- A palletizing robot's crank sits on a reducer's output. Its free side needs a stub that runs in a bearing in the lower arm.
- Datum: the crank's inner face. Behind it a Ø100 bore runs 89 through the iron crank; the reducer's spigot fills the last 8.
- Bearing: ball bearing 80 x 125 x 22, its near face 12 from the datum. Its outer ring floats in the arm, so the stub must locate the inner ring.
- The arm's surface also starts 12 from the datum.
- Cables pass beyond 44 from the datum.
- Load: up to 27 kN across the bearing; slow swinging, no torque.
- Quantity: 150 a year.

With 27 kN acting 23 from the crank's face, the moment is only 0.6 kN m, or about 7 MPa at the Ø100 root. The neighbours therefore set the sizes, not strength. The stub is 42CrMo4, turned from both ends.

It presses 60 deep into the crank at Ø100.1. With no torque to carry, that 0.1 of interference holds it without screws or a key, and 21 mm stays free before the reducer's spigot.

A Ø112 collar, 6 thick, stops it against the crank's face. A Ø92 step, another 6, brings the inner ring to its 12 and keeps the collar 6 clear of the arm.

The seat is Ø80.02 and 22 long, a tight fit, because the other ring is the one that floats. The stub ends 34 from the crank, short of the cables. A Ø50 bore right through saves about 1.4 kg.

The part in FreeCAD (millimetres):

```python
"""Crank shaft."""

import FreeCAD as App
import Part
from FreeCAD import Vector

HARD_PRESS = 0.1
TIGHT = 0.02  # where a bearing's ring is pressed: onto the shaft (m6), off the housing (N7)
SPIGOT = 100
CRANK_BEARING = (80, 125, 22)


def contour(z, steps, way, chamfer):
    """The (radius, z) corners of one side of a turned piece, upward, with the chamfers of its edges."""
    points = []
    for k, (d, length) in enumerate(steps):
        low, high = (chamfer if i in (-1, len(steps)) or way * (d - steps[i][0]) > 2 * chamfer else 0 for i in (k - 1, k + 1))
        if low:
            points.append((d / 2 - way * low, z))
        points += [(d / 2, z + low), (d / 2, z + length - high)]
        if high:
            points.append((d / 2 - way * high, z + length))
        z += length
    return points


def turned(z, outside, inside, chamfer=0.8):
    """A turned piece: (diameter, length) of each step outside and inside, upward from z."""
    corners = contour(z, outside, 1, chamfer) + contour(z, inside, -1, chamfer)[::-1]
    points = [Vector(r, 0, h) for r, h in corners]
    section = Part.Face(Part.makePolygon(points + points[:1]))
    return section.revolve(Vector(0, 0, 0), Vector(0, 0, 1), 360)


result = turned(-60, [(SPIGOT + HARD_PRESS, 60), (112, 6), (92, 6), (CRANK_BEARING[0] + TIGHT, CRANK_BEARING[2])], [(50, 94)])
Part.show(result)
```
